A robotic mower's front axle turns ±8° and slides 12 mm back on one 18 mm shaft, as its bumper. The sleeve holds that shaft's two bushes in the plastic body. Datum: the outer face of the body's front wall, on the shaft's axis.

- Wall hole 28.3 mm, to be watertight. Saddles for 28 mm stand 31 and 75 mm behind it. Between them, 53 mm behind, a bar 16 mm wide presses down to 12 mm above the axis.
- Bushes 18 × 20 × 12 with 1 mm flanges. The shaft's washer stops on the front one 27 mm ahead, and its stop arm on the rear one 93 mm behind.
- A return spring, 27.4 mm inside, pushes back at a point 10 mm ahead.
- A rubber boot grips a 40 mm diameter next to the wall.
- Worst hit: 150 N, 165 mm off the axis.
- 4,000 a year, outdoors.

The off-centre hit decides the length. With the bushes 120 mm over their flanges, their middles are 108 mm apart, and 150 N at 165 mm becomes 150 × 165 / 108 = 229 N on each, about 1.1 MPa on a bush of 18 × 12 mm. Both seats have to line up over that length, so the sleeve is turned from aluminium 6061 and its 20 mm bore is reamed right through.

The body is 28 mm across, with a 4 mm wall. A head of 40 mm, 10 mm thick, seats on the body's wall, carries the boot on its rim and the spring on its front face. Ahead of it a 26 mm nose reaches inside the spring, so the front bush sits far forward without making the mower longer.

Just behind the head a groove of 25.2 mm takes an O-ring of 25 × 2. In the 28.3 mm hole it is squeezed by 0.45 mm.

A milled flat, 16.2 mm long, takes the bar and keeps the sleeve from turning or sliding. Anodising protects the outside.

The model, in OpenSCAD:

```openscad
// Pivot sleeve, along z to the rear, with -y up; the outer face of the body's wall is at z = -349.
// Its nose carries the front bush inside the bumper's spring; the groove behind its head carries the O-ring.

$fn = 96;

BUMP = 12;
SHAFT_SHOULDER = -391;
SLEEVE_D = 28;
SLEEVE_HEAD_D = 40;
SLEEVE_FRONT = -359;
SLEEVE_SEAT = -349;
SLEEVE_REAR = -257;
SLEEVE_GROOVE_D = 25.2;
SLEEVE_GROOVE_W = 2.6;
SLEEVE_GROOVE_Y = SLEEVE_SEAT + 2.9;
THRUST_WASHER_T = 3;
SLEEVE_NOSE_D = 26;
SLEEVE_NOSE = SHAFT_SHOULDER + THRUST_WASHER_T + BUMP + 1;
CLAMP_W = 16;
TUB_CLAMP_Y = -296;
SLEEVE_FLAT = 12;
SLEEVE_BORE = 20;

module flat_for_clamp(y, height) {
    translate([-20, -height - 10, y - CLAMP_W / 2 - 0.1])
        cube([40, 10, CLAMP_W + 0.2]);
}

module ring(bore, outside, start, end) {
    rotate_extrude()
        translate([bore / 2, start])
            square([(outside - bore) / 2, end - start]);
}

r = SLEEVE_D / 2;
head = SLEEVE_HEAD_D / 2;
nose = SLEEVE_NOSE_D / 2;
bore = SLEEVE_BORE / 2;

module sleeve() {
    difference() {
        rotate_extrude()
            polygon([
                [bore + 0.4, SLEEVE_NOSE],
                [nose - 0.5, SLEEVE_NOSE],
                [nose, SLEEVE_NOSE + 0.5],
                [nose, SLEEVE_FRONT],
                [head - 1, SLEEVE_FRONT],
                [head, SLEEVE_FRONT + 1],
                [head, SLEEVE_SEAT],
                [r, SLEEVE_SEAT],
                [r, SLEEVE_REAR - 1],
                [r - 1, SLEEVE_REAR],
                [bore + 0.4, SLEEVE_REAR],
                [bore, SLEEVE_REAR - 0.4],
                [bore, SLEEVE_NOSE + 0.4]
            ]);
        ring(SLEEVE_GROOVE_D, SLEEVE_D + 1,
             SLEEVE_GROOVE_Y - SLEEVE_GROOVE_W / 2,
             SLEEVE_GROOVE_Y + SLEEVE_GROOVE_W / 2);
        flat_for_clamp(TUB_CLAMP_Y, SLEEVE_FLAT);
    }
}

sleeve();
```
